Under each arm of a drone a lamp shows the pilot which end is the nose. It needs a clear window that can be seen from below and from the side. Sizes are from the lamp's axis, and from the floor (z).

- The arm's floor is a skin from z 125 to 126.1, with a hole 8.25 across.
- A circuit board with the lamps on its underside is screwed down above it, underside at z 132.4.
- A folded leg passes below; its upper face comes to z 116.
- No tool should be needed to fix it, and no solvent or glue near the lamps.
- It takes knocks from twigs and from the leg. Dry weather, sunlight.
- 200,000 a year.

To be seen from the side, the window has to hang below the skin. I make it a tube 8 mm across that ends in a half-round dome at z 117.5, so it stands out 7.5 mm and the folded leg still passes 1.5 mm under it.

A flange 10.4 mm across and 1.1 mm thick rests on the arm's floor. Above it the tube runs on to z 132.25. The board then closes it in with 0.15 mm of play, and nothing else holds it. 

The wall is about 1 mm, dome included. Polycarbonate is clear and takes knocks that would crack acrylic. It has to be a UV-stabilised grade, since the plain one yellows and turns brittle in sunlight. The tool has two plates and parts at the flange, where the gate is hidden; the core forms the bore.

CAD program (build123d, mm):

```python
"""Light lens."""

from build123d import *

WALL = 1.1
KEEL_Z = 125
FLOOR_Z = KEEL_Z + WALL
LENS_D = 8
LENS_Z = 117.5
LENS_WALL = 1
LENS_FLANGE_D = 10.4
DECK_Z = 132.4

r, centre, top = LENS_D / 2, LENS_Z + LENS_D / 2, DECK_Z - 0.15  # the light board shuts it in
with BuildPart() as lens:
    with BuildSketch(Plane.XZ):
        with BuildLine():
            RadiusArc((0, LENS_Z), (r, centre), -r)
            Polyline((r, centre), (r + 0.05, FLOOR_Z), (LENS_FLANGE_D / 2, FLOOR_Z), (LENS_FLANGE_D / 2, FLOOR_Z + 1.1), (r + 0.25, FLOOR_Z + 1.1), (r + 0.15, top),
                     (r - LENS_WALL + 0.15, top), (r - LENS_WALL, centre))
            RadiusArc((r - LENS_WALL, centre), (0, LENS_Z + LENS_WALL), r - LENS_WALL)
            Line((0, LENS_Z + LENS_WALL), (0, LENS_Z))
        make_face()
    revolve(axis=Axis.Z)

result = lens.part
```
